The rod of a small oil damper carries up to 1,160 N in compression, from a brass end fitting to a brass piston. The faces it pushes on are 41.45 mm apart. The fitting has an M3 thread tapped 6 mm deep, with a mouth 3.1 mm across and 0.8 mm deep.

The piston is 4.8 mm long with a 2.5 mm bore, and a steel disc 0.8 mm thick with a 2.6 mm hole lies behind it; both must stay on for good. Between the ends the rod slides 17.6 mm through a 4.0 mm brass guide and an O-ring of 4 × 1.5 mm, which must stay oil-tight for years. Fully out, the rod is stopped by the piston meeting the guide. Yearly need: 30,000.

Seal life sets the surface: C45, ground and hard-chromed to 3.94 mm, which runs in the 4.0 mm guide with 0.03 mm a side. At 1,160 N the shank sees 95 MPa.

Both ends step down, so the push passes through shoulders. The piston's bears 159 MPa on the brass, the fitting's 250 MPa if the thread takes no share; that needs a test.

A stem of 2.48 mm takes piston and disc. It is 5.6 mm long, exactly their stack, and its end is riveted over to 3.6 mm. Braking presses the piston against the shoulder, so the rivet is spared the 1,160 N. It keeps the pieces together and takes any pull on the rod once the piston meets the guide. Even 500 N would put only 104 MPa on the stem and 107 MPa of shear on the riveted head, which soft C45 bears. The stem is left bare and soft, since chrome would crack in riveting.

The other end has an M3 thread, 5 mm long with its run-out, so it can't bottom in the fitting. An undercut, 2.3 mm across and 1.2 mm wide, lets the fitting screw right up to the shoulder.

The part in CadQuery (millimetres):

```python
"""Piston rod. With its stem riveted over the disc; the piston's shoulder lies at z = 0."""

import cadquery as cq

OPEN_L = 96  # the damper's length from pin to pin, rod fully out
FITTING_REACH = 8.5
THREAD = 3
STUD_L = 5
TUBE_D = 12
TUBE_L = 55
PLUG_H = 3
ROD_HOLE = 4
ROD_D = ROD_HOLE - 0.06
EDGE = 0.3
COUNTERBORE = 10.5
RIM_T = (TUBE_D - COUNTERBORE) / 2
WASHER_T = 0.8
LAND_L = 3.4
FOAM_L = 15
LIP_L = 0.5
FLANGE_L = 4
PISTON_HOLE = 2.5
NECK_L = 0.8
DISC_T = 0.8
STEM_D, STEM_L = PISTON_HOLE - 0.02, FLANGE_L + NECK_L + DISC_T  # of the rod
PEEN_D, PEEN_H = 3.6, 0.6  # its riveted end
UNDERCUT_D, UNDERCUT_W = 2.3, 1.2  # of the rod's thread
SEAT_Z = TUBE_L - RIM_T - WASHER_T - LAND_L  # of the guide
FOAM_Z = SEAT_Z - FOAM_L
BORE_L = FOAM_Z - LIP_L
TUBE_AT = FITTING_REACH + PLUG_H
GUIDE_AT = TUBE_AT + BORE_L
ROD_L = OPEN_L - FITTING_REACH - GUIDE_AT  # shoulder to shoulder

rod = (
    cq.Workplane("XY")
    .circle(ROD_D / 2)
    .extrude(ROD_L)
    .faces("<Z")
    .workplane()
    .circle(STEM_D / 2)
    .extrude(STEM_L)
    .faces("<Z")
    .workplane()
    .circle(PEEN_D / 2)
    .extrude(PEEN_H)
    .faces(">Z")
    .workplane()
    .circle(UNDERCUT_D / 2)
    .extrude(UNDERCUT_W)
    .faces(">Z")
    .workplane()
    .circle(THREAD / 2)
    .extrude(STUD_L - UNDERCUT_W)
    .faces(">Z")
    .edges()
    .chamfer(EDGE)
)

result = rod
```
